- Datum: rear face, z = 0; pole face at z = 22.7.
- Role: magnet body and frame of a motor's holding brake.
- Armature: 76 mm plate, 22 mm bore, 0.2 mm above the pole face. 412 ampere-turns must overcome 314 N of springs.
- Coil: 37.3 bore, 57.4 outside, 17.3 high, with a 7 mm wide lug above the lead, out to radius 31.5; potted below the pole face.
- Six springs, 6.5 outside, at radius 33.5 every 60 degrees from x; 15.2 long when braking.
- Six sleeves, 7.03 outside, 13 long, midway between the springs. They stand 9.5 above the pole face and take side load.
- Through the sleeves at 30, 150 and 270 degrees, M4 screws end in this part at z = 10.9; through the others pass M4 x 35 screws, heads 7 x 4 bearing at z = 7.5.
- A 4 mm lead leaves at -45 degrees, z = 9.5.
- A 20.4 mm hub turns in the middle. A rubber plug, 22.8 mm with a 26 x 1.5 rim, closes the rear, and a dust cover of 77 mm bore is stretched over the gap.
- Dusty; 20,000 a year.

Flux runs through the whole body, so it is one piece of mild steel S235, turned from a slug, then milled, drilled and zinc-plated. The pole face is ground.

- The coil's groove, 37 to 58 mm, leaves an inner pole of at least 620 mm², even at the plug's groove, and a floor 4.7 mm thick, which passes π x 37 x 4.7 = 546 mm².
- Spring pockets are 7 mm wide and 15 deep; with the 0.2 gap that makes the 15.2 mm the springs need.
- The sleeves are pressed into seats 3.5 mm deep, reamed to stand them square. They can then be ground together, which sets the brake's gap.
- Counterbores 7.5 mm deep sink the mounting heads 3.5 mm below the rear face.
- A pocket 8 mm wide beside the groove lets the lead bend up to the coil's lug.
- The 22 mm bore clears the hub. At the rear it has a recess and a groove to hold the plug; another groove outside holds a dust cover.

The part in CadQuery (millimetres):

```python
"""Coil body."""

from math import cos, radians, sin
import cadquery as cq

M4_CLEAR = 4.5
EDGE = 0.3
BRAKE_D, BRAKE_CHAMFER = 78, 0.6
COIL_BODY_H, BRAKE_BORE_D, GROOVE_DS, GROOVE_Z = 22.7, 22, (37, 58), 4.7
BRAKE_RADIUS, SLEEVE_ANGLE, FIXING_ANGLE, FIXING_BORE_D, FIXING_BORE_H = 33.5, 30, 90, 7.4, 7.5
SLEEVE_D = 7
SLEEVE_SEAT_H = 3.5
REAM_STOCK = 0.2
REAM_SHORT = 0.5
BODY_THREAD_H = 13.2
BODY_DRILL_H = 15.5
SPRINGS = 6
SPRING_POCKET_D, SPRING_POCKET_H = 7, 15
LEAD_POCKET_W, LEAD_POCKET_RADIUS = 8, 33  # room beside the coil for the lead's bend and its two joints
GROMMET_ANGLE = -45
GROMMET_Z = 9.5
GROMMET_HOLE_D = 6
DUST_RIM_D = 26
DUST_RIM_T = 1.5
DUST_RIM_PLAY = 0.4
BEAD_GROOVE_W = 2
BEAD_GROOVE_H = 1
BAND_BEAD_Z = 19.5
PLUG_BEAD_Z = 4.7


def polar(radius, angle):
    return (radius * cos(radians(angle)), radius * sin(radians(angle)))


def around(radius, angle, count):
    return [polar(radius, angle + k * 360 / count) for k in range(count)]


SLEEVE_HOLES = around(BRAKE_RADIUS, SLEEVE_ANGLE, 3)
FIXING_HOLES = around(BRAKE_RADIUS, FIXING_ANGLE, 3)
SPRING_POCKETS = around(BRAKE_RADIUS, 0, SPRINGS)


def level(z):
    return cq.Workplane("XY", origin=(0, 0, z))


def ring(outer_d, inner_d, height, z=0):
    return level(z).circle(outer_d / 2).circle(inner_d / 2).extrude(height)


def lead_plane(radius):
    """Square to the brake lead, looking outward."""
    return cq.Plane(
        origin=(*polar(radius, GROMMET_ANGLE), GROMMET_Z),
        xDir=(*polar(1, GROMMET_ANGLE + 90), 0),
        normal=(*polar(1, GROMMET_ANGLE), 0),
    )


def bead_grooves():
    """Floor diameter and lower flank of the grooves that hold the dust band and the dust plug."""
    floors = (BRAKE_D - 2 * BEAD_GROOVE_H, BRAKE_BORE_D + 2 * BEAD_GROOVE_H)
    return [(floor, z - BEAD_GROOVE_W / 2) for floor, z in zip(floors, (BAND_BEAD_Z, PLUG_BEAD_Z))]


def lead_pocket(z, height):
    return (
        level(z)
        .center(LEAD_POCKET_RADIUS - LEAD_POCKET_W / 2, 0)
        .slot2D(2 * LEAD_POCKET_W, LEAD_POCKET_W)
        .extrude(height)
        .rotate((0, 0, 0), (0, 0, 1), GROMMET_ANGLE)
        .cut(level(z).circle(sum(GROOVE_DS) / 4).extrude(height))
    )


(band_floor, band_z), (plug_floor, plug_z) = bead_grooves()
body = (
    ring(BRAKE_D, BRAKE_BORE_D, COIL_BODY_H)
    .edges("%CIRCLE")
    .chamfer(BRAKE_CHAMFER)
    .cut(level(0).circle(DUST_RIM_D / 2 + DUST_RIM_PLAY).extrude(DUST_RIM_T + DUST_RIM_PLAY))
    .cut(ring(BRAKE_D, band_floor, BEAD_GROOVE_W, band_z))
    .cut(ring(plug_floor, BRAKE_BORE_D, BEAD_GROOVE_W, plug_z))
    .cut(ring(GROOVE_DS[1], GROOVE_DS[0], COIL_BODY_H, GROOVE_Z))
)
body = (
    body.copyWorkplane(level(COIL_BODY_H))
    .pushPoints(SPRING_POCKETS)
    .hole(SPRING_POCKET_D, SPRING_POCKET_H)
    .pushPoints(SLEEVE_HOLES)
    .hole(4, BODY_THREAD_H)
    .pushPoints(SLEEVE_HOLES)
    .hole(3.3, BODY_DRILL_H)
    .pushPoints(FIXING_HOLES)
    .hole(M4_CLEAR)
    .pushPoints(SLEEVE_HOLES + FIXING_HOLES)
    .hole(SLEEVE_D - REAM_STOCK, SLEEVE_SEAT_H)
    .pushPoints(SLEEVE_HOLES + FIXING_HOLES)
    .cskHole(SLEEVE_D, SLEEVE_D + 2 * EDGE, 90, SLEEVE_SEAT_H - REAM_SHORT)
)
body = (
    body.cut(lead_pocket(GROOVE_Z, COIL_BODY_H))
    .cut(level(0).pushPoints(FIXING_HOLES).circle(FIXING_BORE_D / 2).extrude(FIXING_BORE_H))
    .cut(cq.Workplane(lead_plane(LEAD_POCKET_RADIUS)).circle(GROMMET_HOLE_D / 2).extrude(BRAKE_D / 2))
)

result = body
```
